Behind the nose of an outdoor robot, a sloping cover sheds rain from the front electronics box. Its rear end lies under the laser scanner. The datum is the scanner's axis at the top of the flat lid below it; x runs forward.

- The scanner's base is 152 mm in diameter and rests on this part, 2 mm above the lid. Four M4 screws on a 134 mm circle, at 45°, pass through into the lid.
- A cable bushing, 28 mm across, hangs down on the axis.
- The side covers' top edges stand at ±81.5 mm beside the scanner. From x 78, ±101 they slant out to x 6, ±173, then fall to x 271, ±245, 114 mm below the lid's top.
- The nose panel's upper edge runs across at x 343 as far as ±173, then slants back to x 271, ±245, all at that same low level. It is welded on.
- The side covers come off separately.
- People handle the edges.
- 40 a year.

At forty a year a pressed hood can't pay for its tools, so the shape is made of flat facets that a press brake can fold. The sheet is 2 mm 5052-H32, which bends to a 2 mm inside radius and welds well.

One blank with three bends makes it: a sloping middle panel, a facet on each side of it, and a level tongue at the back. The tongue is 162 mm wide, which leaves 0.3 mm to each side cover's edge. It is 154 mm long, so the scanner's round base rests on it. The scanner's screws clamp it to the lid, and no others are needed there.

A 40 mm hole clears the bushing. The four screw holes are 5.5 mm for M4, since welding moves the hood a little.

The sloping edges along the removable covers stand back by at least 0.6 mm. Free edges are brushed by hand; weld roots stay square.

The model, in CadQuery:

```python
"""Bonnet. The origin lies on the floor and +x points to the tail: the scanner's axis stands at x = -214, and the lid's top at z = 644."""

import math
import cadquery as cq

CLEAR = {3: 3.4, 4: 4.5, 5: 5.5, 6: 6.6, 8: 9}  # ISO 273 medium
EDGE_BREAK = 0.3  # on cut edges that a hand meets: chamfered or tumbled, and brushed by hand on sheet and plate too large for the tumbler
LID_TOP = 644
SHEET_T, WELD_GAP, SHUT_LINE = 2, 0.06, 0.6
TOP_Z, BELT_Z = LID_TOP + SHEET_T, 530
TOP_Y, LEDGE_Y, SIDE_LEAN = 173, 81.5, 32
NOSE_X, BROW_X, FACET = -557, -292, 72
LIDAR_X = -214
LIDAR_PCD = 134
PLINTH_D = 152
BEND_R = 2 * SHEET_T  # on the outside
BELT_Y = TOP_Y + (TOP_Z - BELT_Z) * math.tan(math.radians(SIDE_LEAN))


def normal_of(corners):
    return (corners[1] - corners[0]).cross(corners[2] - corners[1]).normalized()


def half_tan(n, other):
    """The tangent of half the angle between two faces, from their normals."""
    return math.tan(n.getAngle(other) / 2)


def seam(gap, n, other):
    """How far an edge stands back from the face beyond it, to an open corner."""
    return gap + SHEET_T * half_tan(n, other)


def set_back(corners, offsets):
    """The corners of a flat panel whose edges stand back by the offsets."""
    n, flat = normal_of(corners), []
    ways = [(b - a).normalized() for a, b in zip(corners, corners[1:] + corners[:1])]
    for i, corner in enumerate(corners):
        a, b = n.cross(ways[i - 1]), n.cross(ways[i])
        c = a.dot(b)
        shift = a * (offsets[i - 1] - c * offsets[i]) + b * (offsets[i] - c * offsets[i - 1])
        flat.append(corner + shift * (1 / (1 - c * c)))
    return flat


def panel(flat, broken):
    """A flat panel; broken gives the edges to chamfer, each with its depth under the outer face."""
    n = normal_of(flat)
    solid = cq.Solid.extrudeLinear(cq.Wire.makePolygon(flat, close=True), [], n * -SHEET_T)
    edges = []
    for i, depth in broken:
        middle = (flat[i] + flat[(i + 1) % len(flat)]) * 0.5 - n * depth
        edges.append(min(solid.Edges(), key=lambda e: (e.Center() - middle).Length))
    return cq.Workplane(obj=solid.chamfer(EDGE_BREAK, None, edges))


def bend(a, b, n, other):
    """The bend from a panel's edge, a to b, that turns its normal n to the other."""
    return (
        cq.Workplane(cq.Plane(a, b - a, (b - a).cross(n)))
        .moveTo(0, -SHEET_T)
        .rect((b - a).Length, SHEET_T, centered=False)
        .revolve(math.degrees(n.getAngle(other)), (0, -BEND_R), (1, -BEND_R))
    )


brow, brow_side = cq.Vector(BROW_X, TOP_Y - FACET, TOP_Z), cq.Vector(BROW_X + FACET, TOP_Y, TOP_Z)
nose, nose_side = cq.Vector(NOSE_X, BELT_Y - FACET, BELT_Z), cq.Vector(NOSE_X + FACET, BELT_Y, BELT_Z)
front = [cq.Vector(nose.x, -nose.y, nose.z), cq.Vector(brow.x, -brow.y, brow.z), brow, nose]
facet = [nose, brow, brow_side, nose_side]

# outward normals
front_n, facet_n, top_n = normal_of(front), normal_of(facet), cq.Vector(0, 0, 1)
side_n = cq.Vector(0, math.cos(math.radians(SIDE_LEAN)), math.sin(math.radians(SIDE_LEAN)))
band_n, band_side_n = cq.Vector(-1, 0, 0), cq.Vector(-1, 1, 0)

facet_back = BEND_R * half_tan(front_n, facet_n)
top_back = BEND_R * half_tan(front_n, top_n)

# the root of a weld stays square
front_flat = set_back(front, [facet_back, top_back, facet_back, seam(WELD_GAP, front_n, band_n)])
front_panel = panel(front_flat, [(3, 0)])

facet_flat = set_back(
    facet,
    [
        facet_back,
        seam(SHUT_LINE, facet_n, top_n),
        seam(SHUT_LINE, facet_n, side_n),
        seam(WELD_GAP, facet_n, band_side_n),
    ],
)
facet_panel = panel(facet_flat, [(1, 0), (1, SHEET_T), (2, 0), (2, SHEET_T), (3, 0)])

# the facet's bend is as long as both panels reach
start, end = front_flat[2], front_flat[3]
way = (end - start).normalized()
low = max(0, (facet_flat[1] - start).dot(way))
high = min((end - start).Length, (facet_flat[0] - start).dot(way))
corner = facet_panel.union(bend(start + way * low, start + way * high, front_n, facet_n), tol=1e-4)

# the top, between the side covers' ledges
top_x, top_end, top_y = BROW_X + top_back, LIDAR_X + PLINTH_D / 2, LEDGE_Y - 0.3
top = (
    cq.Workplane("XY", origin=(top_x, -top_y, TOP_Z - SHEET_T))
    .box(top_end - top_x, 2 * top_y, SHEET_T, centered=False)
    .edges("|X or (|Y and >X)")
    .chamfer(EDGE_BREAK)
)
top_bend = bend(cq.Vector(top_x, top_y, TOP_Z), cq.Vector(top_x, -top_y, TOP_Z), top_n, front_n)

bonnet = (
    front_panel.union(corner, tol=1e-4)
    .union(corner.mirror("XZ"), tol=1e-4)
    .union(top_bend, tol=1e-4)
    .union(top, tol=1e-4)
)

result = (
    bonnet.faces(">Z")
    .workplane(origin=(LIDAR_X, 0, TOP_Z))
    .hole(40)
    .polarArray(LIDAR_PCD / 2, 45, 360, 4)
    .hole(CLEAR[5])
)
```
